- The sacrificial crank pin of a motorised finger: it drives the finger daily and must fail before the costly parts when someone wrenches it.
- Finger segment: 10 mm wide, cross hole 2.00 mm, with a slot 4.2 mm wide in the middle.
- In the slot, centred: a steel link 2.66 mm thick with an eye of 2.03 mm, which turns on the pin.
- Working force through the link: up to 390 N, both ways.
- It must let go well below 1130 N, where the drive screw yields.
- The fork beside the segment leaves 0.15 mm at each side, so nothing may stand out.
- A technician drives the remains out and a new pin in, from the side.
- 800 a year, plus spares.

The failing load has to lie between 390 and 1130 N and repeat from pin to pin. Free-cutting brass shears cleanly and turns accurately, so the neck diameter sets the load.

Two necks of 1.6 mm give 2 x 2.0 mm² x about 230 MPa = 920 N. That is over twice the working force and nearly a fifth below the screw's yield. Batches should be sheared as a test, since the brass's strength varies.

Each neck is 0.5 mm wide and centred in the 0.77 mm gap between link and slot wall. The break therefore happens in the gap, and the link's eye runs on the full 2 mm.

The length of 9.8 mm stays inside the segment. Only the last end is thicker, 2.02 mm, and holds by its press fit; the rest slides through. Both ends are chamfered. A taper from 2.00 to 2.02 mm, over the first 0.3 mm beyond the neck, leads the thicker part into its hole. A taper that starts in the shear plane and is only 0.1 mm long falls wholly within the neck, which cuts it away: a square edge then stands 0.01 mm proud all round, shaves metal off and loosens the fit.

The model, in OpenSCAD:

```openscad
// Shear pin. Lets go at 920 N, over twice the working force of 390 N and below the 1130 N at which the drive screw yields.

$fn = 96;

PRESS = 0.02;  // interference of a pin
TONGUE_W = 10;
SLOT_W = 4.2;
SHEAR_PIN_L = TONGUE_W - 0.2;
LINK_PIN = 2;
SHEAR_NECK = 1.6;
SHEAR_GROOVE = 0.5;
DRIVE_LINK_T = 2.66;

// Half section of a shear pin, without its necks; its last end is pressed in, led by a taper that starts where the neck ends.
module shear_profile(length, span) {
    neck_end = (span + SHEAR_GROOVE) / 2;
    polygon([
        [0, -length / 2],
        [LINK_PIN / 2 - 0.3, -length / 2],
        [LINK_PIN / 2, 0.3 - length / 2],
        [LINK_PIN / 2, neck_end],
        [(LINK_PIN + PRESS) / 2, neck_end + 0.3],
        [(LINK_PIN + PRESS) / 2, length / 2 - 0.3],
        [(LINK_PIN + PRESS) / 2 - 0.3, length / 2],
        [0, length / 2]
    ]);
}

// Brass, with a neck in each of its two shear planes, which lie span apart.
module shear_pin(length, span, neck) {
    rotate_extrude()
        difference() {
            shear_profile(length, span);
            for (z = [-span / 2, span / 2])
                translate([neck / 2, z - SHEAR_GROOVE / 2])
                    square([LINK_PIN, SHEAR_GROOVE]);
        }
}

shear_pin(SHEAR_PIN_L, (SLOT_W + DRIVE_LINK_T) / 2, SHEAR_NECK);
```
